Four of these hold a motor's frame together lengthwise: a rear casting, a ribbed tube and a front casting, all aluminium.

Distances run forward from the seat under the head.

- Seat: floor of a counterbore 11 mm across and 7 mm deep. A cover closes flat over it.
- Clearance holes of 6.6 mm, from 0 to 232 mm.
- Thread: M6, tapped right through the front casting, from 232 to 243 mm. Beyond it there is free space to 285 mm, shared with the machine's mounting screws, so a short end is welcome.
- Clamp force about 3.3 kN when cold, from 4 Nm.
- The frame warms by 100 K and grows more than steel does.
- 8,000 a year.

Heat is the main load. Aluminium outgrows steel by about 0.11 % over 100 K. If the frame did not yield at all, that would add 0.0011 × 205,000 × 22.5 = 5.1 kN to the 3.3 kN of tightening. The thread then sees 8,400 / 20.1 = 418 MPa, against 640 MPa yield for class 8.8.

A slim shank keeps this force down. At 5.35 mm it has 22.5 mm² of section, where a full 6 mm shank has 28.3 mm² and would pull a quarter harder for the same growth. The M6 thread is rolled up from it, 28 mm long.

23MnB4 wire is cold headed, pointed, thread rolled, then hardened and tempered. The length of 250 mm fills all 11 mm of tapped casting and stands out by 7 mm. The head is 10 mm across and 6 mm high with a 5 mm socket, so it lies 1 mm below the rim of its counterbore.

The thread must find a tapped hole in soft aluminium 232 mm down, out of sight. With a square end at its full 6 mm it could start crooked, so it has a 45 degree point, 0.75 mm long and 4.5 mm across at its tip, below the thread's core of 4.77 mm. The wire's end is pointed at 30 degrees to its axis, and rolling the thread up steepens this to 45. The 7 mm that stand out leave room for this.

The part in build123d (millimetres):

```python
"""Tie bolt. Z = 0 is the seat under the head; the shank runs down from it, so the brief's distances are negative Z."""

from build123d import *

TIE_L = 250
TIE_THREAD_L = 28
TIE_D, TIE_SHANK_D, TIE_HEAD_D, TIE_KEY, TIE_SOCKET = 6, 5.35, 10, 5, 3.3  # head as ISO 4762; the slim shank stretches as the frame warms
TIE_POINT_D = 4.5  # below the thread's core, to start it straight in a hole out of sight
LEAD_IN = 0.5


def section(*points):
    """A half section of (diameter, z) corners, to be revolved about Z."""
    with BuildSketch(Plane.XZ) as sketch:
        Polygon(*[(d / 2, z) for d, z in points], align=None)
    return sketch.sketch


TIE_HEAD = [(TIE_SHANK_D, -0.3), (TIE_SHANK_D + 0.6, 0), (TIE_HEAD_D, 0), (TIE_HEAD_D, TIE_D - LEAD_IN), (TIE_HEAD_D - 2 * LEAD_IN, TIE_D), (0, TIE_D)]

thread_from = TIE_THREAD_L - TIE_L
with BuildPart() as bolt:
    revolve(section((0, -TIE_L), (TIE_POINT_D, -TIE_L), (TIE_D, (TIE_D - TIE_POINT_D) / 2 - TIE_L), (TIE_D, thread_from), (TIE_SHANK_D, thread_from), *TIE_HEAD), Axis.Z)
    with BuildSketch(Plane.XY.offset(TIE_D)):
        RegularPolygon(TIE_KEY / 2, 6, major_radius=False)
    extrude(amount=-TIE_SOCKET, mode=Mode.SUBTRACT)

result = bolt.part
```
